Output lever of a high-torque servo, for heavy linkages.

- Datum: the shaft's end face and axis, in millimetres
- Shaft: 25-tooth spline with 90° grooves, 5.9 over the tips, 5.3 at the roots, exposed for 4.4; M3 thread in its end, 6 deep
- Keep above everything on the servo's case, which rises to 4.4 below the shaft's end
- Links end in M3 ball-joint screws; two lever lengths are wanted, 20 and 24
- Torque 3.17 N m at stall, in both directions, so 132 N at the outer point
- No play on the spline; removable without force on the shaft's bearings
- Outdoor dust and vibration
- 20,000 a year

Zero play and easy removal don't go with a press fit, so the hub is slit and clamps. The socket has 0.04 mm of play on the spline's diameter and slides on. Two M1.6 screws, one on each side of the shaft and put in from opposite flanks, then close the 0.8 mm slit.

The slit ends in a 2.5 mm hole, which avoids a sharp notch. This is the arm's weak section: 132 N x 15.8 mm on about 21 mm³ gives 100 MPa. Aluminium 6061-T6 carries that with a good margin, and milling gives both faces and the screw seats; the spline is broached. The socket is blind, so this takes a rotary broach, and teeth that ran right to the floor would leave its chips no room. So a groove 6.2 mm across and 0.5 mm high is milled at the socket's floor first; the teeth end at 2.9 mm, and the broach, 5.96 mm over its tips, runs out into the groove.

The arm is 2.8 mm thick and grows to 3.9 mm at the link holes for more thread. The hub is 5.2 mm high with a 3.4 mm deep socket, which leaves 1 mm above the case, and 0.9 mm under the heads of the clamp screws, which stand 0.1 mm below the hub. A recessed centre hole takes an M3 screw as a second hold.

The part in build123d (millimetres):

```python
"""Clamp arm. z = 0 is the hub's underside, 3.4 below the shaft's end face; z points away from the case."""

from functools import cache
from math import radians, tan
from build123d import *

DRAFT = 0.7
SPLINE_TEETH = 25
SPLINE_ROOT_D = 5.3
ARM_SCREW = (1.6, 8, 3, 1.6)
ARM_HUB_D, ARM_H, ARM_T, ARM_TIP_T, ARM_ROOT_W, ARM_TIP_W, ARM_BLEND_R = 12.6, 5.2, 2.8, 3.9, 7.2, 6.2, 7
ARM_HOLES, ARM_THREAD, ARM_PAD_W, ARM_EDGE = (20, 24), 3, 5.2, 0.25
ARM_RECESS_D, ARM_RECESS, HORN_HOLE_D = 7, 1, 3.2
ARM_SLIT, ARM_SLIT_END, ARM_RELIEF_D = 0.8, 8.2, 2.5
ARM_SCREW_X, ARM_SCREW_Z, ARM_SCREW_SEAT, ARM_SCREW_HOLE_D, ARM_HEAD_ROOM_D = 4.2, 1.4, 3.2, 1.8, 3.2
SOCKET_DEPTH, SOCKET_PILOT_D, SOCKET_TIP_D, SOCKET_LEAD_IN = 3.4, 5.4, 5.96, 0.5
ARM_FIT = 0.04
ARM_GROOVE_D, ARM_GROOVE = 6.2, 0.5  # at the socket's floor, where the broach runs out
STANDING = (Align.CENTER, Align.CENTER, Align.MIN)
HANGING = (Align.CENTER, Align.CENTER, Align.MAX)


def level(z0, z1=None):
    """The plane at height z0, facing toward z1."""
    return Plane((0, 0, z0), x_dir=(1, 0, 0), z_dir=(0, 0, -1 if z1 is not None and z1 < z0 else 1))


def post(places, d, z0, z1, mode=Mode.ADD, draft=DRAFT):
    """Round bosses or holes, d across at z0 and narrowing toward z1."""
    end_d = d - 2 * abs(z1 - z0) * tan(radians(draft))
    cone(places, d, end_d, z0, z1, mode)


def cone(places, d0, d1, z0, z1, mode=Mode.ADD):
    with Locations(*[Pos(*place) * Location(level(z0, z1)) for place in places]):
        if d0 == d1:
            Cylinder(d0 / 2, abs(z1 - z0), align=STANDING, mode=mode)
        else:
            Cone(d0 / 2, d1 / 2, abs(z1 - z0), align=STANDING, mode=mode)


def bore(places, d, z0, z1, lead_in=0, draft=0):
    """Holes that open at z0, with a chamfer at the mouth."""
    post(places, d, z0, z1, Mode.SUBTRACT, draft)
    if lead_in:
        cone(places, d + 2 * lead_in, d - 2 * lead_in, z0, z0 + 2 * lead_in * (1 if z1 > z0 else -1), Mode.SUBTRACT)


def rim_at(part, z):
    """The outer edges of the flat faces at height z."""
    faces = part.faces().filter_by(Plane.XY).filter_by_position(Axis.Z, z - 0.001, z + 0.001)
    return [edge for face in faces for edge in face.outer_wire().edges()]


def spline_grooves(fit=0):
    """The spline's grooves, one of them on +x."""
    with BuildSketch() as grooves, PolarLocations((SPLINE_ROOT_D + fit) / 2, SPLINE_TEETH):
        Polygon((0, 0), (0.4, -0.4), (0.4, 0.4), align=None)
    return grooves.sketch


def spline_socket(fit):
    with BuildSketch() as socket:
        Circle(SOCKET_TIP_D / 2)
        add(spline_grooves(fit), mode=Mode.SUBTRACT)
        Circle(SOCKET_PILOT_D / 2)
    return socket.sketch


def cut_socket(fit):
    """The socket for the spline, from z = 0, with a chamfer that finds the shaft."""
    extrude(spline_socket(fit), SOCKET_DEPTH, mode=Mode.SUBTRACT)
    bore([(0, 0)], SOCKET_PILOT_D, 0, SOCKET_DEPTH, SOCKET_LEAD_IN)


def arm_outline():
    with BuildSketch() as outline:
        Polygon((0, -ARM_ROOT_W / 2), (ARM_HOLES[-1], -ARM_TIP_W / 2), (ARM_HOLES[-1], ARM_TIP_W / 2), (0, ARM_ROOT_W / 2), align=None)
        Circle(ARM_HUB_D / 2)
        fillet(outline.vertices().filter_by_position(Axis.X, 1, ARM_HUB_D / 2 - 0.5), ARM_BLEND_R)
        with Locations((ARM_HOLES[-1], 0)):
            Circle(ARM_TIP_W / 2)
    return outline.sketch


@cache
def make_clamp_arm():
    tip_holes = [(x, 0) for x in ARM_HOLES]
    with BuildPart() as arm:
        extrude(Pos(0, 0, ARM_H - ARM_T) * arm_outline(), ARM_T)
        chamfer(rim_at(arm, ARM_H), ARM_EDGE)
        post([(0, 0)], ARM_HUB_D, 0, ARM_H - ARM_T, draft=0)
        with BuildSketch(level(ARM_H - ARM_TIP_T)), Locations((sum(ARM_HOLES) / 2, 0)):
            SlotCenterToCenter(ARM_HOLES[1] - ARM_HOLES[0], ARM_PAD_W)
        extrude(amount=ARM_TIP_T - ARM_T)
        cut_socket(ARM_FIT)
        bore([(0, 0)], ARM_GROOVE_D, SOCKET_DEPTH, SOCKET_DEPTH - ARM_GROOVE)
        bore([(0, 0)], ARM_RECESS_D, ARM_H, ARM_H - ARM_RECESS, ARM_EDGE)
        bore([(0, 0)], HORN_HOLE_D, ARM_H - ARM_RECESS, 0, ARM_EDGE)
        bore(tip_holes, ARM_THREAD, ARM_H, 0, 0.2)
        bore([(ARM_SLIT_END, 0)], ARM_RELIEF_D, ARM_H, 0, 0.2)
        with Locations((ARM_SLIT_END, 0, 0)):
            Box(2 * ARM_HUB_D, ARM_SLIT, ARM_H, align=(Align.MAX, Align.CENTER, Align.MIN), mode=Mode.SUBTRACT)
        # a clamp screw on each side of the spline, put in from opposite flanks
        for side in (1, -1):
            with Locations(Plane((side * ARM_SCREW_X, 0, ARM_SCREW_Z), z_dir=(0, -side, 0))):
                Cylinder(ARM_SCREW[0] / 2, ARM_HUB_D, align=HANGING, mode=Mode.SUBTRACT)
                Cylinder(ARM_SCREW_HOLE_D / 2, ARM_HUB_D, align=STANDING, mode=Mode.SUBTRACT)
                with Locations((0, 0, ARM_SCREW_SEAT)):
                    Cylinder(ARM_HEAD_ROOM_D / 2, ARM_HUB_D, align=STANDING, mode=Mode.SUBTRACT)
    return arm.part


result = make_clamp_arm()
```
